Please draw the screw cap for the filler of a drone's 30 L water tank. The spout has an 80 mm thread of 3 mm pitch, a 66 mm bore, and a mouth 25 mm above the tank. A flange at its foot is 92 mm across and 3 mm high. A soft foam ring, 81 mm outside, 68 mm inside and 3 mm thick, lies in the cap and should be squeezed by 0.9 mm. The tank's top there is 124 mm wide, and the cap should not overhang it. Crews open it with wet or gloved hands, many times a day. The pump draws 10 L/min while the cap is shut, and the tank stands no more than 0.05 bar. It should be light. Sun, water and mild cleaner. 150 a year.

A wet glove needs a large grip, so the cap is 120 mm across with 18 flutes, each 2.5 mm deep. It is turned from UV-stabilised polypropylene, which cleaner does not attack; the plain grade would turn brittle in the sun. 150 a year do not repay a mould.

So wide a cap would be heavy if solid. A ring 10 mm wide is cut out from below, between thread and grip. It leaves 4.5 mm of wall round the thread and 3 mm behind the flutes, under a 5 mm top.

The skirt is 22 mm deep. With the foam squeezed to 2.1 mm it ends about 2 mm above the spout's flange, so the seal closes first. A relief above the thread, 81 mm across, holds the foam ring.

A 4 mm hole in the middle lets air in. At 10 L/min it passes 13 m/s, which costs about 0.003 bar. A brim-full tank can splash through it.

The part in FreeCAD (millimetres):

```python
"""Filler cap."""

import FreeCAD as App
import Part
from FreeCAD import Vector

FILLER_D = 80
RELIEF_W = 5
FILLER_CAP = (120, 22, 5, 18)
CAP_HOLLOW = (49.5, 10)  # middle radius and width of a ring between the filler cap's thread and its grip


def turned(points):
    """A round piece from its half section (radius, z)."""
    corners = [Vector(x, 0, z) for x, z in points]
    face = Part.Face(Part.makePolygon(corners + corners[:1]))
    return face.revolve(Vector(0, 0, 0), Vector(0, 0, 1), 360)


FLUTE_D, FLUTE_DEPTH, VENT_HOLE = 12, 2.5, 4


def cap_section(size, thread):
    """The floor's inside is z = 0; the mouth looks down."""
    d, deep, floor, _ = size
    r, t = d / 2, thread / 2
    return [(0, floor), (r - 4, floor), (r, floor - 4), (r, 1 - deep), (r - 1, -deep), (t + 1, -deep), (t, 1 - deep), (t, -RELIEF_W), (t + 0.5, -RELIEF_W), (t + 0.5, 0), (0, 0)]


def screw_cap(size, thread):
    blank = turned(cap_section(size, thread))
    flute = Part.makeCylinder(FLUTE_D / 2, 80, Vector(size[0] / 2 + FLUTE_D / 2 - FLUTE_DEPTH, 0, -40))
    flutes = [flute.rotated(Vector(0, 0, 0), Vector(0, 0, 1), i * 360 / size[3]) for i in range(size[3])]
    return blank.cut(flutes)


cap = screw_cap(FILLER_CAP, FILLER_D)
cap = cap.cut(Part.makeCylinder(VENT_HOLE / 2, 20, Vector(0, 0, -10)))

base = Vector(0, 0, -FILLER_CAP[1])
outer = Part.makeCylinder(CAP_HOLLOW[0] + CAP_HOLLOW[1] / 2, FILLER_CAP[1], base)
inner = Part.makeCylinder(CAP_HOLLOW[0] - CAP_HOLLOW[1] / 2, FILLER_CAP[1], base)
cap = cap.cut(outer.cut(inner))

result = cap
Part.show(result)
```
